A quadcopter's upper plate ties the tops of its four arms together and carries a lid, a mast and a 0.5 kg sensor module, which presses down with 20 N in a 4 g landing. Taking the craft's centre as datum, x forward and y left, the arms lie on the diagonals with M2.5 threads on 11 x 20 mm grids centred at 70 mm and shoulders just beyond 79 mm; one arm can bring 550 N in the plate's plane. 3 mm screws from above hold the lid and module (±42.5, ±29.8), nose (61, ±31.5), side panels (±31, ±61), tail (-83.5, ±22) and a mast foot, whose four lie 11.5 mm diagonally from (-2.7, -48.5). A video transmitter hangs below on M2 screws at (48, ±14). A 4 mm cable with a fitted plug must enter at (-21, -50) from the right edge, and hands must reach board sockets about 21 mm from the centre. Yearly need: 3,000, for outdoor use.

All the loads lie in the plane or are small, so a flat 1.5 mm sheet of aluminium 6061-T6 is enough. It is laser-cut, with no tooling.

The sockets set the largest opening, a 58 x 54 mm hatch centred 5 mm ahead of the middle, with 4 mm corner radii. It leaves broad strips on both sides to join front and rear arms.

Lid, mast and nose screws have nothing threaded beneath them, so their ten holes are 4.2 mm for clinch nuts. Side panels and tail bring their own material for the screws and need only 3.4 mm clearance.

The cable's plug will not pass a small hole. I cut a 5 mm slot in from the right edge, so the plug goes under the plate from the side and the cable follows. The slot's mouth widens to 6.8 mm for the stop of a closing piece.

The part in CadQuery (millimetres):

```python
"""Deck."""

import math
import cadquery as cq

PLAY = 0.2  # between a moulding and its neighbour
M2_CLEAR, M25_CLEAR, M3_CLEAR = 2.2, 2.7, 3.4
CLINCH_HOLE = 4.2
ARM_ANGLES = {"front right": -45, "front left": 45, "rear left": 135, "rear right": 225}
PLATE_T = 1.5
PLATE_HALF, PLATE_CORNER, PLATE_FRONT, PLATE_REAR = 65, 79, 66, -89
DIAGONAL = PLATE_CORNER * math.sqrt(2)
HATCH_X, HATCH_SIZE = 5, (58, 54)
ROOT_SCREW_R, ROOT_SCREW_PITCH = 70, (11, 20)
ROOT_WINDOW = (7.6, 7.4)
NOSE_SCREW = (61, 31.5)
TAIL_SCREW = (-83.5, 22)
PANEL_SCREW = (31, 61)
LID_SCREW = (42.5, 29.8)
MAST_AT = (-2.7, -48.5)
FOOT_SCREW_R = 11.5
GPS_CABLE_AT = (-21, -50)
GUIDE_SLOT = 5
GUIDE_STOP = (6.6, 2.5)
VTX_X = 48
VTX_SCREWS = 28


def polar(radius, angle, side=0.0):
    c, s = math.cos(math.radians(angle)), math.sin(math.radians(angle))
    return radius * c - side * s, radius * s + side * c


def both_sides(half):
    """A half outline with y > 0, closed by its mirror image."""
    return [*half, *[(x, -y) for x, y in reversed(half)]]


def pair(x, y):
    return [(x, y), (x, -y)]


def square(x, y):
    return pair(x, y) + pair(-x, y)


ROOT_SCREWS = [polar(ROOT_SCREW_R + dr, a, dw) for a in ARM_ANGLES.values() for dr, dw in square(ROOT_SCREW_PITCH[0] / 2, ROOT_SCREW_PITCH[1] / 2)]
FOOT_SCREWS = [(MAST_AT[0] + x, MAST_AT[1] + y) for x, y in (polar(FOOT_SCREW_R, a) for a in ARM_ANGLES.values())]
VTX_HOLES = pair(VTX_X, VTX_SCREWS / 2)
PLATE = [(PLATE_FRONT, DIAGONAL - PLATE_FRONT), (DIAGONAL - PLATE_HALF, PLATE_HALF), (PLATE_HALF - DIAGONAL, PLATE_HALF), (PLATE_REAR, DIAGONAL + PLATE_REAR)]


def plate():
    """The outline, each arm's window and screw holes, and the holes for the nose's and the tail's screws."""
    windows = (
        cq.Workplane("XY")
        .polarArray(ROOT_SCREW_R, 45, 360, 4)
        .rect(*ROOT_WINDOW)
        .extrude(PLATE_T)
        .edges("|Z")
        .fillet(0.8)
    )
    return (
        cq.Workplane("XY")
        .polyline(both_sides(PLATE))
        .close()
        .extrude(PLATE_T)
        .edges("|Z")
        .fillet(2)
        .cut(windows)
        .faces(">Z")
        .workplane(origin=(0, 0, 0))
        .pushPoints(ROOT_SCREWS)
        .hole(M25_CLEAR)
        .pushPoints(pair(*NOSE_SCREW))
        .hole(CLINCH_HOLE)
        .pushPoints(pair(*TAIL_SCREW))
        .hole(M3_CLEAR)
    )


hatch = (
    cq.Workplane("XY")
    .center(HATCH_X, 0)
    .rect(*HATCH_SIZE)
    .extrude(PLATE_T)
    .edges("|Z")
    .fillet(4)
)
guide = cq.Workplane("XY").center(GPS_CABLE_AT[0], -PLATE_HALF)
guide_slot = guide.slot2D(2 * (PLATE_HALF + GPS_CABLE_AT[1]) + GUIDE_SLOT, GUIDE_SLOT, 90).extrude(PLATE_T)
guide_stop = (
    cq.Workplane("XY")
    .center(GPS_CABLE_AT[0], -PLATE_HALF)
    .rect(GUIDE_STOP[0] + PLAY, 2 * GUIDE_STOP[1])
    .extrude(PLATE_T)
)

deck = (
    plate()
    .cut(hatch)
    .faces(">Z")
    .workplane(origin=(0, 0, 0))
    .pushPoints(square(*LID_SCREW) + FOOT_SCREWS)
    .hole(CLINCH_HOLE)
    .pushPoints(square(*PANEL_SCREW))
    .hole(M3_CLEAR)
    .pushPoints(VTX_HOLES)
    .hole(M2_CLEAR)
    .cut(guide_slot)
    .cut(guide_stop)
)

result = deck
```
